This plate closes the top of a welded box that tilts a turning table. Take the table's axis as datum, x to the rear. The box's side plates have their outer faces at y = ±460 and its end plates at x = ±440. A slewing ring stands on top: its inner race is 498 mm in diameter, is held by twenty M16 screws on 434 mm, and brings 12.4 kNm of tipping moment. From below comes a gearmotor, 360 mm from the datum at 225°, with a 180 mm spigot, a 300 mm flange that bears on the plate's underside, and six M12 screws on 264 mm; its pinion meshes with the ring and is pushed by 24 kN. An 86 mm spindle turns in the middle, surrounded by four M10 insulator studs on 216 mm; it is lowered through the plate with a 100 mm sleeve on its end. Two 10 mm grease pipes pass 190 mm out, at 27° and 207°. The bare box is lifted by four M12 eyes. Sixty a year.

The mesh between gearmotor and ring depends on this one plate, so both must be located from it. I weld it into the box first, then mill the ring's recess and the gearmotor's bore in one set-up and drill from there. Machining before welding would let the heat move one against the other.

That sets the distance between them, but not the pinion's lean: the gearmotor's flange bears on the underside. Left as rolled, half a millimetre of warp across its 300 mm would put the pinion 0.08 mm out of line over 50 mm of tooth. So after welding I also mill a seat into the underside, 304 mm across round the gearmotor's bore, 0.5 mm deep and parallel to the recess's floor within 0.05 mm, which leaves 0.008 mm of that lean. The pinion rises by 0.5 mm; it is 4 mm wider than the ring's teeth and still covers them. The seat costs the two ring screws beside it 0.5 mm of their thread. Their tips, at M16 x 80, end 0.9 mm above the flange, so a deeper cut would need shorter screws there.

It is S235, 886 by 920 by 20 mm, plasma-cut. A recess 2 mm deep and 498.2 mm across centres the inner race and leaves 18 mm of thread for the M16 screws, 17.5 mm for the two at the seat. The tipping moment adds about 5.7 kN to the worst of them (4 × 12.4 / (20 × 0.434)).

The gearmotor's spigot fills a 180 mm hole. One of its M12 threads falls under the inner race, so I turn the pattern to put it midway between two ring screws, about 37 mm from each. The centre hole is 120 mm, and the lifting eyes go in the corners, 385 mm out each way.

CAD program (build123d, mm):

```python
"""Cradle top."""

from math import cos, radians, sin
from build123d import *

BASE = (Align.CENTER, Align.CENTER, Align.MIN)
HANG = (Align.CENTER, Align.CENTER, Align.MAX)
CLEAR = {4: 4.5, 5: 5.5, 6: 6.6, 8: 9, 10: 11, 12: 13.5, 16: 17.5, 20: 22}


def polar(r, angle, at=(0, 0)):
    return (at[0] + r * cos(radians(angle)), at[1] + r * sin(radians(angle)))


def circle_of(r, count, start=0):
    return [polar(r, start + 360 * k / count) for k in range(count)]


def grid(xs, ys):
    return [(x, y) for x in xs for y in ys]


CRADLE_X = 440
CRADLE_Y = 460
TOP_T = 20
TOP_LIP = 3
TOP_EYES = grid([-385, 385], [-385, 385])  # M12, for lifting eyes
RING_M = 5
RING_N = 123
RING_SHIFT = 0.5
RING_PILOT = 2
RING_INNER_D = 498
RING_INNER_R = 217
GREASE_ANGLES = (27, 207)
GREASE_R = 190
RING_INNER_BOLTS = circle_of(RING_INNER_R, 20)
PILOT_PLAY = 0.2
TURN_N = 20
TURN_AT = polar(RING_M * ((RING_N + TURN_N) / 2 + RING_SHIFT), 225)
CYCLO_SPIGOT = 180
CYCLO_SEAT_D = 304
CYCLO_SEAT = 0.5  # for the gearmotor's flange; milled after welding, parallel to the recess's floor within 0.05
CYCLO_BOLTS = circle_of(132, 6, 45)
CENTRE_HOLE_D = 120
INSULATORS = circle_of(108, 4, 45)


def bores(places, d, z0, z1):
    with Locations(*[(x, y, z0) for x, y in places]):
        Cylinder(d / 2, z1 - z0, align=BASE, mode=Mode.SUBTRACT)


TOP_TAPS_M12 = [(TURN_AT[0] + x, TURN_AT[1] + y) for x, y in CYCLO_BOLTS]
GREASE_HOLES = [polar(GREASE_R, angle) for angle in GREASE_ANGLES]

with BuildPart() as top:
    Box(2 * (CRADLE_X + TOP_LIP), 2 * CRADLE_Y, TOP_T, align=HANG)
    bores([(0, 0)], RING_INNER_D + PILOT_PLAY, -RING_PILOT, 0)
    bores([(0, 0)], CENTRE_HOLE_D, -TOP_T, 0)
    bores([TURN_AT], CYCLO_SPIGOT, -TOP_T, 0)
    bores([TURN_AT], CYCLO_SEAT_D, -TOP_T, CYCLO_SEAT - TOP_T)
    bores(RING_INNER_BOLTS, 16, -TOP_T, 0)
    bores(TOP_TAPS_M12 + TOP_EYES, 12, -TOP_T, 0)
    bores(INSULATORS, 10, -TOP_T, 0)
    bores(GREASE_HOLES, CLEAR[10], -TOP_T, 0)

result = top.part
```
